A robot carriage of about 1.8 t runs on a welded steel bed. At each end of the bed something must carry the buffer that stops it. Sizes are from the top of the end sleeper and the bed's centre line.

- Buffer: 80 mm across, centre 125.5 mm up and 165 mm to one side, with an M12 stud 20 mm long. Its whole back needs support.
- Force: 43 kN along the track, in a run at full speed.
- Sleeper: flat steel, 150 mm wide along the track.
- Beams: one at each side, inner faces at ±329 mm, 79.5 mm high. They may share the force.
- A levelling stud stands midway across the sleeper at ±300 mm and reaches 17.5 mm up.
- It never has to come off again.
- Workshop floor, dust and coolant. 800 a year.

The force acts 125.5 mm above the sleeper, so the plate works as an upright cantilever: 43 kN × 0.1255 m = 5.4 kN m. If only a 200 mm strip behind the buffer carried this, a thickness of 35 mm would see 132 MPa. S235 bears that and welds without preheating trouble, so the plate is flame-cut from it.

It is 658 mm wide and fills the gap between the beams, so both can be welded to it and take part of the force. It stands 172.5 mm high, 7 mm above the buffer's upper edge. The upper corners are rounded to 30 mm.

Each lower corner is notched from 270 mm outward and 23.5 mm up, which leaves 6 mm over the levelling stud. The buffer's M12 thread goes right through, so it can be drilled and tapped from either side. Edges are broken 0.4 mm for the hands that lift it.

The model, in OpenSCAD:

```openscad
/* End plate, drawn lying flat: x runs across the bed from its centre line, y upward from the floor, with the sleeper's top at y = 32.5, and z through the thickness. */

$fn = 96;
eps = 0.01;

EDGE_BREAK = 0.4;  // on the cut edges that a hand meets

BEAM = [200, 80, 12, 18];
BEAM_Y = 429;
SLEEPER_TOP = 32.5;
END_PLATE = 35;
END_PLATE_TOP = 205;
BUFFER_AT = [-165, 158];
BUFFER_THREAD = 12;
END_NOTCH = [270, 56];  // over the levelling studs
NOTCH_RADIUS = 10;
CORNER_RADIUS = 30;

half = BEAM_Y - BEAM[0] / 2;

module plate_outline() {
    hull() {
        for (s = [1, -1])
            translate([s * (half - CORNER_RADIUS), END_PLATE_TOP - CORNER_RADIUS])
                circle(CORNER_RADIUS);
        translate([-half, SLEEPER_TOP])
            square([2 * half, 1]);
    }
}

// The plate without its notches, chamfered all round both faces
module blank() {
    hull() {
        translate([0, 0, EDGE_BREAK])
            linear_extrude(END_PLATE - 2 * EDGE_BREAK)
                plate_outline();
        linear_extrude(END_PLATE)
            offset(delta = -EDGE_BREAK)
                plate_outline();
    }
}

// Drawn about the centre of its rounded corner, and open to the side and the floor
module notch_outline() {
    right = half - END_NOTCH[0];
    down = SLEEPER_TOP - END_NOTCH[1];
    hull() {
        circle(NOTCH_RADIUS);
        polygon([[-NOTCH_RADIUS, down], [right, down], [right, NOTCH_RADIUS]]);
    }
}

// Flares at both faces to chamfer the notch's edges
module notch() {
    flare = EDGE_BREAK + eps;
    translate([END_NOTCH[0] + NOTCH_RADIUS, END_NOTCH[1] - NOTCH_RADIUS, END_PLATE / 2]) {
        linear_extrude(END_PLATE + 2 * eps, center = true)
            notch_outline();
        for (face = [0, 1])
            mirror([0, 0, face])
                translate([0, 0, END_PLATE / 2 - EDGE_BREAK])
                    linear_extrude(flare, scale = (NOTCH_RADIUS + flare) / NOTCH_RADIUS)
                        notch_outline();
    }
}

difference() {
    blank();
    for (side = [0, 1])
        mirror([side, 0, 0])
            notch();
    translate([BUFFER_AT[0], BUFFER_AT[1], -eps])
        cylinder(d = BUFFER_THREAD, h = END_PLATE + 2 * eps);
}
```
